This is the frame of a small tracked robot. It carries 1 kg of boards on top and four overhung wheels. Datum: middle of the top face, x right, y front, z up.

- Outer side faces at x = ±38.
- Two 33 mm gear motors inside them, shafts along x at z = -20: right at y = 51.4, left at y = -51.4. Nose 10 mm. M3 threads 11.26 above and below the shaft, and 19.5 toward the middle.
- Two M4 idler axles at z = -18.25: right at y = -50.4, left at y = 50.4. Each shifts 1 mm all round with a 6 mm spigot, under 12 mm washers.
- Hole patterns at all four places for TT motors: 4.2 mm at 11; two of 3 mm, 17.5 apart, at 20.5. At the motors also two of 3 mm, 17 apart.
- Flat top of 120 x 60 mm or more for M3 boards and their leads.
- Up to 15 N on one wheel, 45 mm outside the side face.
- 3,000 a year.

One sheet can give the flat top and all four side faces, so I laser-cut 5052-H32 and fold down four tabs. There are no joints to work loose.

The sheet is 1.9 mm. A 1.0 mm deep countersink then still leaves 0.9 mm under each motor screw, and the cone centres the motor. The countersink stops at 5.4 mm across, because the lower one is already 1 mm from the tab's edge. The heads stand slightly proud.

Each tab is 40.5 mm wide and 35 mm deep. With 15 N on one wheel, the fullest row of holes leaves 19.9 mm of metal and sees about 60 MPa, under a third of yield. The weakest place is in the top, where the long slot beside each bend leaves the tab on two necks. At the rear they are 7.0 and 5.4 mm wide, 12.4 mm in all. The lever to the slot is 54.7 mm, so 820 N mm on 7.5 mm³ gives about 110 MPa if the necks share it evenly. That is 57% of the usual 193 MPa yield: it holds, but with far less in hand than the tab.

The axle holes are 8 mm: the 6 mm spigot plus 1 mm of shift each way. Reliefs 1.6 mm wide free the inner ends of the bends.

The top is 135 mm long and 68.4 mm wide between the bends. It has eight 4 mm holes and six 4 mm slots for M3 screws, and a 14 mm hole for leads.

The model, in CadQuery:

```python
"""Deck."""

import cadquery as cq
from math import cos, hypot, pi, radians, sin

PITCH = 7.5
KNUCKLE_R = 1.4
GROUSER_H = 4.3
TEETH = 20
PITCH_R = PITCH / 2 / sin(pi / TEETH)
M3_CLEAR = 3.4
IDLER_R = 24
SHAFT_Y, SHAFT_Z = 51.4, PITCH_R + GROUSER_H
TYRE_PLAY = 0.05  # between the idler's tyres and the links
WRAP_R = hypot(IDLER_R + TYRE_PLAY + KNUCKLE_R, PITCH / 2)  # of the pins round the idler
AXLE_Y, AXLE_Z = -50.4, WRAP_R + GROUSER_H  # all four wheels stand level, and the loop has about 1 mm of slack
SHEET_T = 1.9
DECK_L, DECK_W, DECK_CORNER = 135, 72.4, 2
TAB_X, TAB_Y, TAB_DEPTH, TAB_CORNER, BEND_R = 38, (25, 65.5), 35, 6, 1.9
RELIEF_W = 1.6  # a relief beside each bend
SHAFT_DROP = 20
CABLE_HOLE = (0, 41.5, 14)
DECK_HOLES, DECK_HOLE_D = [(0, 25.5), (0, 6.5), (28, -11.5), (-28, -11.5), (21, -27), (21, -54), (-21, -39.5), (-21, -54)], 4
SLOTS, SLOT_W = [(13, 22, 60.5), (28.3, 26, 59.5), (28.3, -60.5, -27.5)], 4  # x each side, from y, to y
TT_HOLES = [(11, 0, 4.2), (20.5, -8.75, 3), (20.5, 8.75, 3)]
GA25_HOLES = [(6, 6, 3), (-6, -6, 3)]
AXLE_HOLE_D, SHAFT_HOLE_D = 8, 11
COUNTERSINK_D = 5.4  # the tab's edge leaves no room for more, so the heads stand a little proud
SHAFT_OFFSET = 6.5
MOUNT_R, MOUNT_ANGLES = 13, (60, 180, 300)
MOUNTS = [(MOUNT_R * cos(radians(a)), MOUNT_R * sin(radians(a))) for a in MOUNT_ANGLES]


def tab_holes(motor):
    """Plain holes of a tab as (toward the middle, downward, diameter) from the shaft's place."""
    if motor:
        return [(0, 0, SHAFT_HOLE_D), *TT_HOLES, *GA25_HOLES]
    return [(inward + SHAFT_Y + AXLE_Y, down + SHAFT_Z - AXLE_Z, d) for inward, down, d in [(0, 0, AXLE_HOLE_D), *TT_HOLES]]


def deck_top(edge):
    """The flat top with its slots and holes; at the tabs it reaches x = edge."""
    middle = (
        cq.Workplane("XY")
        .rect(DECK_W, 2 * (TAB_Y[0] - RELIEF_W))
        .extrude(-SHEET_T)
        .edges("|Z")
        .fillet(DECK_CORNER / 2)
    )
    top = (
        cq.Workplane("XY")
        .rect(2 * edge, DECK_L)
        .extrude(-SHEET_T)
        .edges("|Z")
        .fillet(DECK_CORNER)
        .union(middle)
        .pushPoints([CABLE_HOLE[:2]])
        .hole(CABLE_HOLE[2])
        .pushPoints(DECK_HOLES)
        .hole(DECK_HOLE_D)
    )
    for x, y0, y1 in SLOTS:
        slots = (
            cq.Workplane("XY")
            .pushPoints([(x, (y0 + y1) / 2), (-x, (y0 + y1) / 2)])
            .slot2D(y1 - y0, SLOT_W, 90)
            .extrude(-SHEET_T)
        )
        top = top.cut(slots)
    return top


outer_r = BEND_R + SHEET_T
tab_face = cq.Workplane("YZ", origin=(TAB_X, 0, 0))


def bent_tab(end, motor):
    """A tab with its bend and plain holes, at the front (end = 1) or the back (end = -1)."""
    middle, width = end * sum(TAB_Y) / 2, TAB_Y[1] - TAB_Y[0]
    s = sin(radians(45))
    tab = (
        cq.Workplane("XZ", origin=(TAB_X - outer_r, middle, -outer_r))
        .moveTo(0, outer_r)
        .threePointArc((outer_r * s, outer_r * s), (outer_r, 0))
        .lineTo(outer_r, outer_r - TAB_DEPTH)
        .lineTo(BEND_R, outer_r - TAB_DEPTH)
        .lineTo(BEND_R, 0)
        .threePointArc((BEND_R * s, BEND_R * s), (0, BEND_R))
        .close()
        .extrude(width / 2, both=True)
        .faces("<Z")
        .edges("|X")
        .fillet(TAB_CORNER)
    )
    for inward, down, d in tab_holes(motor):
        place = (end * (SHAFT_Y - inward), -SHAFT_DROP - down)
        tab = tab.copyWorkplane(tab_face).pushPoints([place]).hole(d)
    return tab


tabs = (
    bent_tab(1, True)
    .copyWorkplane(tab_face)
    .pushPoints([(SHAFT_Y - SHAFT_OFFSET + x, y - SHAFT_DROP) for x, y in MOUNTS])
    .cskHole(M3_CLEAR, COUNTERSINK_D, 90)
    .union(bent_tab(-1, False))
)
deck = (
    deck_top(TAB_X - outer_r)
    .union(tabs)
    .union(tabs.rotate((0, 0, 0), (0, 0, 1), 180))
)

result = deck
```
